Six cables leave a steel partition and hang in a free loop to a motor that steers ±90°. We need something to hold the fixed end of that loop, in the shape of an M50 cable gland whose nuts measure 60 across flats. The gland's axis runs across the vehicle, 275 mm ahead of the partition and 880 above the floor. Directly below the way from partition to gland is an equipment panel: its top edge is at 900, and its gear stands out 80 mm from the partition. A sloping roof passes more than 100 mm above the gland. The loop tugs with up to 30 N in any direction. It's indoors and dry, and 100 a year are wanted.

The gland clamps on a flat wall, so the arm is a single upright plate of 4 mm S355, laser-cut and welded by its end to the partition. No fold is needed.

The panel decides the outline. The neck leaves the partition between 910 and 955 above the floor, 10 mm over the panel's top edge, and the head drops to 838 only beyond the panel's gear. The head is 84 wide around a 50.5 hole. That leaves 42 mm from centre to edge, against 35 to the corners of the gland's nuts. Its outer corners are rounded at R20, since cables swing close by.

The plate is weakest sideways. A tug of 30 N at 275 mm gives 8.3 N·m on 45 × 4²/6 = 120 mm³, or 69 MPa at the weld. The head gives a few millimetres under that pull, which a hanging loop tolerates.

The part in FreeCAD (millimetres):

```python
"""Cable arm, drawn flat: y is the height above the floor; the partition's face lies at x = -325, and ahead is toward -x."""

import FreeCAD as App
import Part
from FreeCAD import Vector

CLEAR = {3: 3.4, 4: 4.5, 5: 5.5, 6: 6.6, 8: 9, 10: 11, 12: 13.5, 16: 17.5, 22: 22.3, 50: 50.5}
BULKHEAD_T = 4
WALL_X = -325
GLAND_D = 50
LOOP_AT = (-600, 880)
ARM_T = BULKHEAD_T


def plate(points, t):
    """An outline through points (x, y), or (x, y, corner radius), extruded by t."""
    corners = [Vector(p[0], p[1], 0) for p in points]
    outline = Part.makePolygon(corners + corners[:1])
    solid = Part.Face(outline).extrude(Vector(0, 0, t))
    for p in points:
        if len(p) == 3:
            middle = Vector(p[0], p[1], t / 2)
            edges = [e for e in solid.Edges if e.CenterOfMass.distanceToPoint(middle) < 1e-4]
            solid = solid.makeFillet(p[2], edges)
    return solid


x, z = LOOP_AT
arm = plate([(WALL_X, z + 30), (WALL_X, z + 75), (x - 42, z + 60, 20), (x - 42, z - 42, 20), (x + 42, z - 42, 20), (x + 60, z + 30, 20)], ARM_T)
arm = arm.cut(Part.makeCylinder(CLEAR[GLAND_D] / 2, ARM_T + 2, Vector(x, z, -1)))

result = arm
Part.show(result)
```
